This chassis of a 200 g fighting robot carries every other unit. Datum: front edge; x aft, y right, z up from the underside; mm.
- Front edge: scrapes the floor, 100 wide; top at z 16.
- Weapon motor: Ø27.5, axis x 21.3, face z 5, four M3 on Ø16 at 45°, soldered leads leaving left at x 19.4. Hits: 450 N sideways at z 26.
- Two gearmotors: 12x10, 25.5 long, faces y ±26.5, axles x 85, z 7.6; M1.6 at x 85 ±4.5.
- Wheels: Ø38, from y ±30.3 outward.
- Battery: 17x45x12, centred x 46.5; pushes 49 N in a hit.
- Lid: 1.6 thick, from x 13; screws at (17.5, ±47), (76.5, ±18.8); a tongue 9.2 wide closes the slot over the motor's leads, down to z 7.6.
- Switch: 12.7 square at (72.3, 4.5), base z 4.8; two M2 from below at (67.9, 0.1), (76.7, 8.9). The battery's balance plug stands above it, in the lid's opening.
- XT30 pair: 10.2x5.2, along x at (37.5, -29.2), base z 9.
- Three bullet connectors on the weapon motor's leads: Ø3.2, 3.7 apart about x 19.4, z 6.2, from y -20.3 to -34.8.
- Fuse holder: 6x13.6 at (64.9, -12.2), on the floor.
- Lamp: Ø3, through the rear wall at y 0, z 3.6.
- Lock pin: 5x3 at (24.6, 18.5), down to z 3.
- One a year; lightness matters.

Hits come sideways, so I print the tub in ABS on its underside, with the layers in line with them. Walls are 2 mm, the floor 1.2 and the front slope 3.

The 450 N acts 21 mm above the motor's face, a moment of 9.5 N m, so the motor stands on a floor 5 mm thick. Its well is 30.5 mm across, 1.5 mm clear of the bell all round. A slot open at the top lets the motor drop in with its leads soldered on.

The tail narrows to 56 mm to make room for the wheels. Its side walls, thinned to 1.5 mm at the gearmotors, leave 53 mm for two that need 51, in cradles open above.

Fences at the battery's ends are 3 mm thick and 12 long: 49 N bends them across the layers at about 7 MPa, where a 1.2 mm rib would see 42.

Solid blocks fill the front corners under the lid screws. Posts carry the switch, and a walled socket takes the lock pin.

The model, in build123d:

```python
"""Tub."""

from math import radians, sin, tan
from build123d import *

UP = (Align.CENTER, Align.CENTER, Align.MIN)
SIDES = (-1, 1)  # left, right
BOX_W = 100
BOX_L = 59
TAIL_W = 56
TAIL_END = 94
HEIGHT = 16
LID_T = 1.6
RIM_Z = HEIGHT - LID_T
WEDGE_ANGLE = 57  # to the underside
WEDGE_LAND = 0.6  # a printed edge needs a few layers
CREST_X = (HEIGHT - WEDGE_LAND) / tan(radians(WEDGE_ANGLE))
LID_FRONT = 13  # the lid lies flush behind the wedge's crest
LEDGE = 1  # under the lid's front edge
SLOPE_T = 3
WALL = 2
FLOOR = 1.2
RIB = 1.2
FENCE_H, FENCE_L = 3.6, 12
END_FENCE_T = 3  # the pack's fences take its weight in a hit, across the layers
SIDE_FENCE_T, SIDE_FENCE_L, SIDE_FENCE_PITCH = 2.4, 10, 29
PLAY = 0.2  # round what drops into a printed pocket
SLIDE = 0.3  # on the diameter of the lamp's hole, which prints small
LEAD_IN, RIB_LEAD_IN = 0.4, 0.3
CRADLE_Z, CRADLE_Y = 8.6, 17.5  # top and inner end of the gearbox cradles
LID_SCREW_D, LID_SCREW_L = 2.5, 8
LID_SCREWS = [(17.5, side * 47) for side in SIDES]
LID_BOSS_D = 6
TAIL_SCREW_D = 2
TAIL_SCREW_L = 8
TAIL_SCREWS = [(76.5, side * 18.8) for side in SIDES]
SMALL_BOSS_D, POST_D = 5, 3
PILOT = 0.8  # pilot hole over thread diameter
WEAPON_X = 21.3
WELL_D = 30.5
WELL_WALL = 1.2
NOTCH_BREAK = 0.8  # blunts the knife edge where the well cuts the slope
PAD_Z = 5  # the well's floor, which takes the hits
MOUNT_PCD, MOUNT_D, MOUNT_ANGLE = 16, 3, 45  # the standard 16 mm M3 cross
MOUNT_HEAD_D = 6.72
BEARING_D = 9
PHASE_X, PHASE_Z, PHASE_PITCH = 19.4, PAD_Z + 1.2, 3.7  # the three motor leads
LEAD_SLOT_W = 9.6
BULLET_Y = -24.3
BULLET_D = 3.2
BULLET_CUP_L = 4
BULLET_SOCKET_L = 10.5
REST_T = 1.6  # of the rests and saddles for the connectors
BULLET_STOP_Y = BULLET_Y - BULLET_SOCKET_L - PLAY
REST_YS = (BULLET_Y + BULLET_CUP_L / 2, BULLET_STOP_Y + REST_T / 2)
LOCK_R, LOCK_ANGLE, LOCK_FLOOR = 18.8, 80, 3  # its socket, about the weapon's axis
LOCK_W = 5
LOCK_T = 3
AXLE_X, AXLE_Z = 85, 7.6
N20_W, N20_H = 12, 10
GEARBOX_L, CAN_L = 9, 15
BUSH_D = 4
FACE_SCREW_D = 1.6
FACE_SCREW_X = 4.5
CHEEK_T = 1.5  # side wall in front of the gearbox
GEARBOX_Y = TAIL_W / 2 - CHEEK_T
CAN_END_Y = GEARBOX_Y - GEARBOX_L - CAN_L
BATTERY_X = 46.5
BATTERY_L = 45
BATTERY_W = 17
BATTERY_Z = 1.4  # the floor is thicker under the pack
XT_X = 37.5
XT_Y = -29.2
XT_W = 10.2
XT_H = 5.2
XT_Z = RIM_Z - PLAY - XT_H / 2
SADDLE_PITCH, SADDLE_CHEEK = 10, 1.4
HOLDER_X = 64.9
HOLDER_Y = -12.2
HOLDER_W = 6
SWITCH_X = 72.3
SWITCH_Y = 4.5
SWITCH_Z = 4.8
SWITCH_SCREW_D = 2
SWITCH_HEAD_D = 4.48
SWITCH_HOLES = [(-4.4, -4.4), (4.4, 4.4)]
LAMP_Z = 3.6
LAMP_D = 3


def plan(inset=0.0, front=0.0):
    """The T-shaped plan of the body."""
    with BuildSketch(mode=Mode.PRIVATE) as outline:
        with Locations((front, 0)):
            Rectangle(BOX_L - front - inset, BOX_W - 2 * inset, align=(Align.MIN, Align.CENTER))
            Rectangle(TAIL_END - front - inset, TAIL_W - 2 * inset, align=(Align.MIN, Align.CENTER))
    return outline.sketch


def wedge(inset=0.0):
    """The body's side view from the slope aft, drawn across the whole width."""
    toe = inset / sin(radians(WEDGE_ANGLE))
    with BuildPart(mode=Mode.PRIVATE) as prism:
        with BuildSketch(Plane.XZ):
            Polygon((toe, 0), (TAIL_END, 0), (TAIL_END, HEIGHT), (toe + CREST_X, HEIGHT), (toe, WEDGE_LAND), align=None)
        extrude(amount=BOX_W / 2, both=True)
    return prism.part


def lock_slot(grow=0.0):
    """The plan of the lock's socket, with its wall if grown."""
    with BuildSketch(mode=Mode.PRIVATE) as slot:
        with Locations((WEAPON_X, 0)), PolarLocations(LOCK_R, 1, LOCK_ANGLE):
            Rectangle(LOCK_T + 2 * (PLAY + grow), LOCK_W + 2 * (PLAY + grow))
    return slot.sketch


with BuildPart() as room:
    extrude(Pos(0, 0, FLOOR) * plan(WALL), amount=HEIGHT)
    add(wedge(SLOPE_T), mode=Mode.INTERSECT)
    with BuildSketch(Plane.XZ.shift_origin((LID_FRONT + LEDGE, 0, RIM_Z - LEDGE / 2))):
        Polygon((0, 0), (0, HEIGHT), (-HEIGHT, HEIGHT), (-HEIGHT, -HEIGHT), align=None)  # leaves the ledge, on a 45 degree corbel
    extrude(amount=BOX_W / 2, both=True, mode=Mode.SUBTRACT)
with BuildPart() as tub:
    extrude(plan(), amount=HEIGHT)
    add(room.part, mode=Mode.SUBTRACT)
    with Locations((LID_FRONT - PLAY, 0, RIM_Z)):
        Box(TAIL_END, BOX_W, LID_T, align=(Align.MIN, Align.CENTER, Align.MIN), mode=Mode.SUBTRACT)  # rebate for the lid

    # Guard wall round the bell, solid corners under the lid screws, and the wall of the lock's socket
    with Locations((WEAPON_X, 0)):
        Cylinder(WELL_D / 2 + WELL_WALL, RIM_Z, align=UP)
        Box(WEAPON_X, WELL_D + 2 * WELL_WALL, RIM_Z, align=(Align.MAX, Align.CENTER, Align.MIN))
    with BuildSketch():
        for x, y in LID_SCREWS:
            with Locations((x - LID_BOSS_D, y)):
                RectangleRounded(3 * LID_BOSS_D, LID_BOSS_D, 1)
        add(lock_slot(RIB + LEAD_IN))
    extrude(amount=RIM_Z)
    add(wedge(), mode=Mode.INTERSECT)

    # Weapon motor well
    with Locations((WEAPON_X, 0, PAD_Z)):
        Cylinder(WELL_D / 2, HEIGHT, align=UP, mode=Mode.SUBTRACT)
        Hole(BEARING_D / 2, PAD_Z - FLOOR)
    chamfer(tub.edges().filter_by(GeomType.ELLIPSE), NOTCH_BREAK)
    with Locations((PHASE_X, -WELL_D / 2, PAD_Z)):
        Box(LEAD_SLOT_W, 4 * WELL_WALL, HEIGHT, align=UP, mode=Mode.SUBTRACT)
    with BuildSketch(Plane.XZ.shift_origin((PHASE_X, 0, RIM_Z)).offset(WELL_D / 2)):
        Trapezoid(LEAD_SLOT_W + 2 * LEAD_IN, LEAD_IN, 45, rotation=180, align=(Align.CENTER, Align.MIN))  # lead-in for the lid's tongue
    extrude(amount=2 * WELL_WALL, both=True, mode=Mode.SUBTRACT)
    extrude(Pos(0, 0, LOCK_FLOOR) * lock_slot(), amount=HEIGHT, mode=Mode.SUBTRACT)
    with Locations(Location((WEAPON_X, 0, 0), (180, 0, 0))):
        with PolarLocations(MOUNT_PCD / 2, 4, MOUNT_ANGLE):
            CounterSinkHole(MOUNT_D / 2 + PLAY, MOUNT_HEAD_D / 2, PAD_Z, 90)

    # Gearbox cradles, open above, with a slot for each shaft and a rib under each motor's end
    for side in SIDES:
        with Locations((TAIL_END, side * (CRADLE_Y + TAIL_W / 2) / 2, 0)):
            Box(TAIL_END - AXLE_X + N20_W / 2 + WALL, TAIL_W / 2 - CRADLE_Y, CRADLE_Z, align=(Align.MAX, Align.CENTER, Align.MIN))
        with Locations((TAIL_END, side * (CAN_END_Y + 2 * WALL), 0)):
            Box(TAIL_END - AXLE_X + N20_W / 2, WALL, FLOOR + FENCE_H, align=(Align.MAX, Align.CENTER, Align.MIN))
    with Locations(*TAIL_SCREWS):
        Cylinder(SMALL_BOSS_D / 2, RIM_Z, align=UP)

    # Posts of the switch; they bring its top under the balance plug, which then can't be pushed in
    with Locations((SWITCH_X, SWITCH_Y)):
        with Locations(*SWITCH_HOLES):
            Cylinder(SMALL_BOSS_D / 2, SWITCH_Z, align=UP)
        with Locations(*[(x, -y) for x, y in SWITCH_HOLES]):
            Cylinder(POST_D / 2, SWITCH_Z, align=UP)

    # Pockets of the gearmotors
    with BuildSketch(Plane.XZ.shift_origin((AXLE_X, 0, AXLE_Z))):
        Circle(N20_W / 2 + PLAY)
        Rectangle(N20_W + 2 * PLAY, N20_H, mode=Mode.INTERSECT)
        Rectangle(N20_W + 2 * PLAY, HEIGHT, align=(Align.CENTER, Align.MIN))
        with Locations((0, CRADLE_Z - AXLE_Z)):
            Trapezoid(N20_W + 2 * (PLAY + LEAD_IN), LEAD_IN, 45, rotation=180, align=(Align.CENTER, Align.MIN))
    extrude(amount=GEARBOX_Y, both=True, mode=Mode.SUBTRACT)
    for side in SIDES:
        with Locations((AXLE_X, side * (GEARBOX_Y - (GEARBOX_L + PLAY) / 2), AXLE_Z - N20_H / 2)):
            Box(N20_W + 2 * PLAY, GEARBOX_L + PLAY, HEIGHT, align=UP, mode=Mode.SUBTRACT)
    for side in SIDES:
        with BuildSketch(Plane((AXLE_X, side * (TAIL_W - CHEEK_T) / 2, AXLE_Z), (1, 0, 0), (0, -1, 0))):
            Circle(BUSH_D / 2 + PLAY)
            Rectangle(BUSH_D + 2 * PLAY, HEIGHT, align=(Align.CENTER, Align.MIN))
            with Locations((0, RIM_Z - AXLE_Z)):
                RegularPolygon(BUSH_D / 2 + PLAY + LEAD_IN, 4)
            with GridLocations(2 * FACE_SCREW_X, 0, 2, 1):
                Circle(FACE_SCREW_D / 2 + PLAY)
        extrude(amount=CHEEK_T / 2, both=True, mode=Mode.SUBTRACT)

    # Bed of the battery, and fences for it and the fuse holder
    with Locations((BATTERY_X, 0)):
        Box(BATTERY_W + 2 * (PLAY + RIB), BATTERY_L + 2 * (PLAY + RIB), BATTERY_Z, align=UP)
    with BuildSketch(Plane.XY.offset(FLOOR)):
        with Locations((BATTERY_X, 0)):
            with GridLocations(0, BATTERY_L + 2 * PLAY + END_FENCE_T, 1, 2):
                Rectangle(FENCE_L, END_FENCE_T)
            with GridLocations(BATTERY_W + 2 * PLAY + SIDE_FENCE_T, SIDE_FENCE_PITCH, 2, 2):
                Rectangle(SIDE_FENCE_T, SIDE_FENCE_L)
        with Locations((HOLDER_X, HOLDER_Y)), GridLocations(HOLDER_W + 2 * PLAY + RIB, 0, 2, 1):
            Rectangle(RIB, FENCE_L)
    extrude(amount=FENCE_H)
    chamfer(tub.edges(Select.LAST).group_by(Axis.Z)[-1], RIB_LEAD_IN)

    # Two saddles, on which the XT30 pair lies loose just under the lid
    for side in SIDES:
        with BuildSketch(Plane.YZ.shift_origin((0, XT_Y, XT_Z - XT_H / 2)).offset(XT_X + side * SADDLE_PITCH / 2)):
            with Locations((0, SADDLE_CHEEK)):
                Rectangle(XT_W + 2 * PLAY + 2 * RIB, XT_Z - XT_H / 2 + SADDLE_CHEEK, align=(Align.CENTER, Align.MAX))
                Trapezoid(XT_W + 2 * (PLAY + RIB_LEAD_IN), RIB_LEAD_IN, 45, rotation=180, align=(Align.CENTER, Align.MIN), mode=Mode.SUBTRACT)
            Rectangle(XT_W + 2 * PLAY, XT_H, align=(Align.CENTER, Align.MIN), mode=Mode.SUBTRACT)
        extrude(amount=REST_T / 2, both=True)

    # Grooved rests and an end stop for the bullets, which lift out once the lid is off
    with Locations((PHASE_X, BULLET_STOP_Y)):
        Box(3 * PHASE_PITCH + RIB, RIB, PHASE_Z - 1, align=(Align.CENTER, Align.MAX, Align.MIN))
    for y in REST_YS:
        with BuildSketch(Plane.XZ.offset(-y)):
            with Locations((PHASE_X, 0)):
                Rectangle(3 * PHASE_PITCH + RIB, PHASE_Z - 1, align=(Align.CENTER, Align.MIN))
            with Locations((PHASE_X, PHASE_Z + PLAY)), GridLocations(PHASE_PITCH, 0, 3, 1):
                Circle(BULLET_D / 2 + PLAY, mode=Mode.SUBTRACT)
        extrude(amount=REST_T / 2, both=True)

    # Pilot holes, and the holes for the switch's screws and the lamp
    with Locations((0, 0, RIM_Z)):
        with Locations(*LID_SCREWS):
            CounterSinkHole(PILOT * LID_SCREW_D / 2, LID_SCREW_D / 2 + 0.1, LID_SCREW_L, 90)
        with Locations(*TAIL_SCREWS):
            CounterSinkHole(PILOT * TAIL_SCREW_D / 2, TAIL_SCREW_D / 2 + 0.1, TAIL_SCREW_L, 90)
    with Locations((SWITCH_X, SWITCH_Y)), Locations(*[Location(place, (180, 0, 0)) for place in SWITCH_HOLES]):
        CounterSinkHole(SWITCH_SCREW_D / 2 + PLAY, SWITCH_HEAD_D / 2, SWITCH_Z, 90)
    with Locations(Location((TAIL_END - WALL, 0, LAMP_Z), (0, -90, 0))):
        Hole((LAMP_D + SLIDE) / 2, WALL)

result = tub.part
```
